The front of a drone's nose must hold a camera behind a window and keep rain out at 36 m/s, where the air presses with about 16 N. We build 30 a year.

Depth counts forward from the flat face of the nose ring, which is 157 mm across outside. The skin round it brings the nose to 160 mm.
- Ring: a 2 mm O-ring lies in its face on a 142 mm circle. Three M3 threads lie on a 124 mm circle, one at the top. The screws must be reached from the front.
- Camera: fixed by two 2.9 mm tapping screws 56 mm apart, level, from behind. Its lens barrel is 32 mm across and reaches 42 mm ahead of its plate. Its body may reach back through the ring.
- Window ring: a 70 mm spigot 4 mm long, under an 80 mm flange. It is bonded in, and the glass sits 2 mm ahead of the flange's back.

One hollow piece has to join a 160 mm nose to an 80 mm window, carry the camera and stay tight. Printed PA12 does this without a mould, and paint closes its surface.

The camera's plate sits at depth 2, so the lens ends at 44. I make the dome 48 mm deep, which puts the glass at 50 and leaves 6 mm in front of the lens. The outside is an arc of 78 mm radius, with a wall of about 1.5 mm.

A foot ring, 3 mm thick and reaching in to a radius of 67 mm, covers the O-ring. The window seat is 70.2 mm, for a glue line.

The three screws go down wells, 6.4 mm wide, that are open to the front and closed to the inside. Each well's wall runs about 0.75 mm into the dome's wall: if it were 1 mm shorter, it would end 0.24 mm short, and rain could run through that slit to the camera. With a sealing washer under each screw's head, rain in a well can't reach the camera. Each well ends on a foot 5 mm thick.

The camera hangs on a bar 16 x 8 mm across the foot ring. In the middle it widens to a ring 48 mm across, with a 34 mm hole for the lens.

The model, in CadQuery:

```python
"""Sensor dome. Z is the depth, forward from the nose ring's face; +Y is up on the drone."""

import cadquery as cq

NOSE_R = 80
DOME_DEPTH = 48
LENS_RING_D = 80
LENS_SEAT_D = 70
LENS_SEAT_H = 4
DOME_SCREW_R = 62
DOME_FOOT = 5
SEAL_R = 71
CAMERA_Z, CAMERA_PITCH = 2, 56

dome = (
    cq.Workplane("XZ")
    .moveTo(LENS_RING_D / 2, DOME_DEPTH)
    .radiusArc((NOSE_R, 0), 78)
    .lineTo(SEAL_R - 4, 0)
    .lineTo(SEAL_R - 4, 3)
    .lineTo(NOSE_R - 2.5, 3)
    .radiusArc((LENS_RING_D / 2 + 4, DOME_DEPTH - LENS_SEAT_H), -76)
    .lineTo(LENS_SEAT_D / 2 + 0.1, DOME_DEPTH - LENS_SEAT_H)
    .lineTo(LENS_SEAT_D / 2 + 0.1, DOME_DEPTH)
    .close()
    .revolve(360, (0, 0, 0), (0, 1, 0))
)

# camera seat
seat = (
    cq.Workplane("XY", origin=(0, 0, CAMERA_Z))
    .rect(2 * SEAL_R, 16)
    .extrude(8)
    .union(cq.Workplane("XY", origin=(0, 0, CAMERA_Z)).circle(24).extrude(8))
    .cut(cq.Workplane("XY", origin=(0, 0, CAMERA_Z)).circle(17).extrude(8))
    .cut(
        cq.Workplane("XY", origin=(0, 0, CAMERA_Z))
        .pushPoints([(-CAMERA_PITCH / 2, 0), (CAMERA_PITCH / 2, 0)])
        .circle(1.15)
        .extrude(8)
    )
)

# screw wells, closed to the inside: their walls run into the dome's
envelope = (
    cq.Workplane("XZ")
    .moveTo(LENS_RING_D / 2, DOME_DEPTH - 1)
    .radiusArc((NOSE_R - 1.5, 1), 77)
    .lineTo(NOSE_R - 1.5, 0)
    .lineTo(LENS_RING_D / 2, 0)
    .close()
    .revolve(360, (0, 0, 0), (0, 1, 0))
)
wells = (
    cq.Workplane("XY")
    .polarArray(DOME_SCREW_R, 90, 360, 3)
    .circle(4.7)
    .extrude(DOME_DEPTH)
    .intersect(envelope)
)

feet = (
    cq.Workplane("XY")
    .polarArray(DOME_SCREW_R + 4, 90, 360, 3)
    .rect(18, 11)
    .extrude(DOME_FOOT)
)
screw_holes = (
    cq.Workplane("XY")
    .polarArray(DOME_SCREW_R, 90, 360, 3)
    .circle(1.7)
    .extrude(DOME_FOOT)
)
head_holes = (
    cq.Workplane("XY", origin=(0, 0, DOME_FOOT))
    .polarArray(DOME_SCREW_R, 90, 360, 3)
    .circle(3.2)
    .extrude(DOME_DEPTH)
)

result = dome.union(seat).union(wells).union(feet).cut(screw_holes).cut(head_holes)
```
